A mesh belt, 300 wide, enters an oven tunnel over a steel sill. A fingertip poked through the mesh could be drawn against the sill's edge with 74 N. We want a guide under the belt that lifts it out first; 400 a year.

Origin: outer face of the tunnel's casing, x into the tunnel, z from the axis of the belt's support rods; mm.

- Belt underside: z 3.
- Sill: ends at x -6 with a lip up to z 0; its underside is at z -4.6. Heat moves it 2.3 outward.
- Casing: flat end face, open above z -6.1. The guide is carried here.
- Three support rods, diameter 6, at y 0 and ±85.7. They leave the tunnel at z 0, turn down on a 12 radius and drop at x -18. They must lift straight out.
- The belt's wheels reach to x -97.

Hot flux vapour drifts out of the tunnel.

A fingertip has to meet a slope before it meets an edge. The guide therefore starts 25 mm low and rises at 30 degrees over a 50 mm ramp. A flat then carries on at z 0, level with the sill's lip and 3 mm under the mesh. Its toe lies at x -75, 22 mm clear of the wheels.

The flat stops at x -10. That leaves 4 mm to the cold sill and 1.7 when it has grown. From there the sheet steps down 12 mm and runs under the sill to the casing, where it is welded 5.9 mm below the opening's edge.

Three slots, 6.6 wide, take the rods. They are open toward the tunnel and cut into the top of the step, so each rod lifts out with its leg.

The plate is 320 wide, 10 more than the belt on each side. It is laser-cut and folded from 0.8 mm 304, left bare: it sits in flux vapour.

CAD program (build123d, mm):

```python
"""Infeed plate. Leads up under the belt to the level of the sill's lip, so that a fingertip in the mesh is lifted out; it steps down under the sill to the casing."""

from build123d import *

THIN = 0.8  # the guide's sheet
PLATE = 5
CLEAR = {3: 3.4, 3.5: 4, 4: 4.5, 5: 5.5, 6: 6.6, 8: 8.4, 10: 11, 12: 13, 14: 14.5}  # clearance hole for each thread
CASING_L = 944
SILL_X = 478  # the sill's end, from the tunnel's middle
SILL_AHEAD = 4
BELT_W = 300
BELT_SPACES = 7
SPACE = BELT_W / BELT_SPACES
ROD_D = 6
ROD_YS = (-2 * SPACE, 0, 2 * SPACE)
ANCHOR_REACH = 18
INFEED_W, INFEED_FLAT, INFEED_RAMP, INFEED_SLOPE, INFEED_STEP = 320, 32, 50, 30, 12


def inset(points, t):
    """The line that runs t to the left of the given one."""
    line = [Vector(p) for p in points]
    lefts = [(b - a).normalized().rotate(Axis.Z, 90) for a, b in zip(line, line[1:])]
    return [p + (m + n) * (t / (1 + m.dot(n))) for p, m, n in zip(line, [lefts[0], *lefts], [*lefts, lefts[-1]])]


def fold(plane, points, t, length):
    """Folded sheet, centred on the plane. The points run along one face with the metal to their left; bends have an inside radius of t."""
    line, other = [Vector(p) for p in points], inset(points, t)
    with BuildSketch() as profile:
        Polygon(*line, *reversed(other), align=None)
        for k in range(1, len(line) - 1):
            turns_left = (line[k] - line[k - 1]).cross(line[k + 1] - line[k]).Z > 0
            outside, inside = (line[k], other[k]) if turns_left else (other[k], line[k])
            fillet(profile.vertices().sort_by_distance(inside)[0], t)
            fillet(profile.vertices().sort_by_distance(outside)[0], 2 * t)
    extrude(plane.offset(-length / 2) * profile.sketch, length, dir=plane.z_dir)


def slots(plane, points, length, width, rotation=0):
    with BuildSketch(plane) as outline:
        with Locations(*points):
            SlotOverall(length, width, rotation=rotation)
    extrude(outline.sketch, PLATE, both=True, mode=Mode.SUBTRACT)


edge = CASING_L / 2 - SILL_X - SILL_AHEAD
toe = Vector(-INFEED_FLAT, 0) + Vector(-INFEED_RAMP, 0).rotate(Axis.Z, INFEED_SLOPE)
with BuildPart() as plate:
    fold(Plane.XZ, [(0, -INFEED_STEP), (edge, -INFEED_STEP), (edge, 0), (-INFEED_FLAT, 0), (toe.X, toe.Y)], THIN, INFEED_W)
    slots(Plane.XY, [(0, y) for y in ROD_YS], 2 * ANCHOR_REACH + CLEAR[ROD_D], CLEAR[ROD_D])

result = plate.part
```
